On a carriage that turns a ring, one part must enclose the reduction gears and also carry the gear motor. Datum is the ring's axis, with angles from straight down. The motor's axis lies 110 mm out at 46.5°, with a 22.4 mm pinion. A 33.6 mm wheel lies 88 mm out at 55°, on a 6 mm axle, and meshes with the ring on its inner side. Both gears need 7 mm in front of the carriage's flat face. The motor's plate, 56.4 mm square, lies flush with that face but doesn't touch the carriage. The carriage offers solid metal from 78 to 88 mm radius within 24° of straight down. Motor and plate weigh 1.2 kg, centred about 50 mm behind the face. The ring pushes back on the wheel with up to 173 N, along its 20° pressure line. Indoors, 200 a year.

Nothing else joins the motor's plate to the carriage, so this cover is a bracket first. A curved band from 78 to 88 mm radius, 8.5 mm thick, is screwed to the carriage at four points, with two dowels to fix the gears' distance from the ring. It widens into a lobe that takes three screws into the motor's plate.

The ring pushes on the wheel with 173 N, some 15 mm off the band's middle: 173 x 15 / 142 = 18 MPa on 10 x 8.5 mm. The motor's weight adds under 10 MPa, so stiffness sets the thickness.

The gear room is milled 7 mm deep from the back, 1 mm clear of both gears' tips, and leaves a 1.5 mm front wall. It opens inward where the wheel meets the ring. A 6.02 mm hole steadies the axle in front of the wheel, so the wheel doesn't hang on one support. Screw heads sit in bores 3.3 mm deep. The cover is 6061, black anodised.

The part in FreeCAD (millimetres):

```python
"""Gear cover."""

import math
import FreeCAD as App
import Part
from FreeCAD import Vector

CLEAR = {2: 2.4, 3: 3.4, 4: 4.5, 5: 5.5}
MODULE = 0.8
PINION_TEETH = 26
GEAR_TEETH = 40
RING_TEETH = 180
MOTOR_ORBIT, MOTOR_ANGLE = 110, 46.5
GEAR_ORBIT = MODULE * (RING_TEETH + GEAR_TEETH) / 2
GEAR_CENTRES = MODULE * (PINION_TEETH + GEAR_TEETH) / 2
GEAR_LEAD = math.acos((MOTOR_ORBIT**2 + GEAR_ORBIT**2 - GEAR_CENTRES**2) / (2 * MOTOR_ORBIT * GEAR_ORBIT))
GEAR_AT = (GEAR_ORBIT * math.sin(GEAR_LEAD), MOTOR_ORBIT - GEAR_ORBIT * math.cos(GEAR_LEAD))  # from the motor's axis: sideways toward larger angles, then inward to the ring's axis
GEAR_AXLE_D = 6
PLATE_SCREWS = [(-16.5, 3), (16.5, -3), (-13, 20)]
COVER_T, COVER_R0, COVER_R1, COVER_FROM, COVER_TO, COVER_ROOM, COVER_BLEND = 8.5, 78, 88, -62, 73, 7, 4
COVER_LOBE = [(-24, 34), (-21, 0), (-8, -15), (8, -15), (22, -6), (33, 14), (33, 32)]  # round the motor's axis
GEAR_ROOM, PINION_ROOM, WINDOW_R, WINDOW_FROM = 17.8, 12.2, 82, 32
COVER_SCREW_R, COVER_SCREW_ANGLES, COVER_DOWEL_ANGLES, COVER_BORE, COVER_SINK = 83, (-23, -13, 13, 23), (-18, 18), 6, 3.3
DOWEL_D = 3


def polar(r, angle):
    """A point at r from the ring's axis, as (y, v)."""
    return r * math.sin(math.radians(angle)), -r * math.cos(math.radians(angle))


def turned(point, angle, about=(0, 0)):
    c, s = math.cos(math.radians(angle)), math.sin(math.radians(angle))
    return about[0] + point[0] * c - point[1] * s, about[1] + point[0] * s + point[1] * c


def by_motor(point):
    """A point given from the rotation motor's axis, as (y, v)."""
    return turned(point, MOTOR_ANGLE, polar(MOTOR_ORBIT, MOTOR_ANGLE))


def upright(shape):
    """The edges that stand along z."""
    return [e for e in shape.Edges if abs(e.Vertexes[0].Z - e.Vertexes[-1].Z) > 1]


def near(edges, *points):
    return [min(edges, key=lambda e: math.hypot(e.CenterOfMass.x - x, e.CenterOfMass.y - y)) for x, y in points]


COVER_SCREWS = [polar(COVER_SCREW_R, a) for a in COVER_SCREW_ANGLES]
COVER_DOWELS = [polar(COVER_SCREW_R, a) for a in COVER_DOWEL_ANGLES]


def sector(r0, r1, a0, a1, height):
    outer = [Vector(*polar(r1, a)) for a in (a0, (a0 + a1) / 2, a1)]
    inner = [Vector(*polar(r0, a)) for a in (a1, (a0 + a1) / 2, a0)]
    band = Part.Wire([
        Part.Arc(*outer).toShape(),
        Part.makeLine(outer[-1], inner[0]),
        Part.Arc(*inner).toShape(),
        Part.makeLine(inner[-1], outer[0]),
    ])
    return Part.Face(band).extrude(Vector(0, 0, height))


def cover_outline():
    """Seen from the front, about the ring's axis."""
    lobe = [Vector(*by_motor(p)) for p in COVER_LOBE]
    band = sector(COVER_R0, COVER_R1, COVER_FROM, COVER_TO, COVER_T)
    outline = Part.Face(Part.makePolygon(lobe + lobe[:1])).extrude(Vector(0, 0, COVER_T))
    outline = outline.cut(Part.makeCylinder(COVER_R0 + 1, COVER_T))
    outline = outline.fuse(band).removeSplitter()
    ends = [polar(r, a) for r in (COVER_R0, COVER_R1) for a in (COVER_FROM, COVER_TO)]
    corners = upright(outline)
    tips = near(corners, *ends)
    blends = [
        e for e in corners
        if not any(e.isSame(t) for t in tips) and math.hypot(e.CenterOfMass.x, e.CenterOfMass.y) > COVER_R1 - 0.1
    ]
    outline = outline.makeFillet(COVER_BLEND, blends)
    return outline.makeFillet(1, near(upright(outline), *ends))


def gear_room():
    window = sector(COVER_R0 - 12, WINDOW_R, WINDOW_FROM, MOTOR_ANGLE + math.degrees(GEAR_LEAD), COVER_ROOM)
    window = window.makeFillet(3, near(upright(window), polar(WINDOW_R, WINDOW_FROM)))
    rounds = [
        Part.makeCylinder(r, COVER_ROOM, Vector(*by_motor(spot)))
        for r, spot in ((GEAR_ROOM, GEAR_AT), (PINION_ROOM, (0, 0)))
    ]
    return window.multiFuse(rounds).removeSplitter()


COVER_HOLES = COVER_SCREWS + [by_motor(p) for p in PLATE_SCREWS]
COVER_AXLE_HOLE, COVER_DOWEL_HOLE = GEAR_AXLE_D + 0.02, DOWEL_D + 0.02

cover = cover_outline().cut(gear_room())
for d, spots in ((COVER_AXLE_HOLE, [by_motor(GEAR_AT)]), (COVER_DOWEL_HOLE, COVER_DOWELS)):
    for x, y in spots:
        cover = cover.cut(Part.makeCylinder(d / 2, COVER_T + 2, Vector(x, y, -1)))
for x, y in COVER_HOLES:
    cover = cover.cut(Part.makeCylinder(CLEAR[3] / 2, COVER_T + 2, Vector(x, y, -1)))
    cover = cover.cut(Part.makeCylinder(COVER_BORE / 2, COVER_SINK + 1, Vector(x, y, COVER_T - COVER_SINK)))

result = cover.removeSplitter()
Part.show(result)
```
